Our vehicle's hood weighs 3.2 kg and is lifted off by hand from the front, often with wet gloves. Design the piece that the hand takes hold of.

It mounts on the outside of the hood's front member, an upright face 30 mm high and 3 mm thick. The datum is the middle of that face's lower edge. Two M5 × 12 screws come through from behind at x = ±90, 16 mm up.

Above the face, from 30 mm up, a plate stands out by 3 mm. Sheet skirts cover the face beyond x = ±184. Forward there is room for 40 mm before it would catch the plants. Allow 100 N for a jerk when the hood sticks. Production is 20 a year.

A length of round bar makes a comfortable edge for the fingers and needs little work. I saw 25 mm bar in 6061-T6 to 250 mm, wide enough for two hands and well inside the skirts. It stays bare, since the alloy stands the damp.

A flat milled 11 mm from the bar's axis seats it on the hood. The flat is only about 12 mm high, so the round underside stands clear of the face and fingertips hook beneath it. The bar stands out 23.5 mm. It gives a fingertip hold, not a full grip, which is enough for 3.2 kg.

Centred 16 mm up, the bar reaches 28.5 mm and stays below the plate above it.

Two M5 threads, 12 mm deep, are 180 mm apart. After the 3 mm face the screws have 9 mm of thread in the bar, nearly twice their diameter. A 100 N jerk upward puts 50 N of shear on each, and the bar's leverage on its narrow flat adds about 90 N of pull.

The model, in build123d:

```python
"""Hood pull. The origin is the middle of the bar's axis, 16 mm above the brief's datum and 11 mm in front of the face; z points at the hood, y down."""

from build123d import *

PULL_D, PULL_L, PULL_FLAT, PULL_SCREWS, PULL_THREAD = 25, 250, 11, (-90, 90), 12
UP = (Align.CENTER, Align.CENTER, Align.MIN)

with BuildPart() as pull:
    Cylinder(PULL_D / 2, PULL_L, rotation=(0, 90, 0))
    with Locations((0, 0, PULL_FLAT)):
        Box(PULL_L, PULL_D, PULL_D, align=UP, mode=Mode.SUBTRACT)
        with Locations(*[(x, 0) for x in PULL_SCREWS]):
            Hole(2.5, PULL_THREAD)  # M5

result = pull.part
```
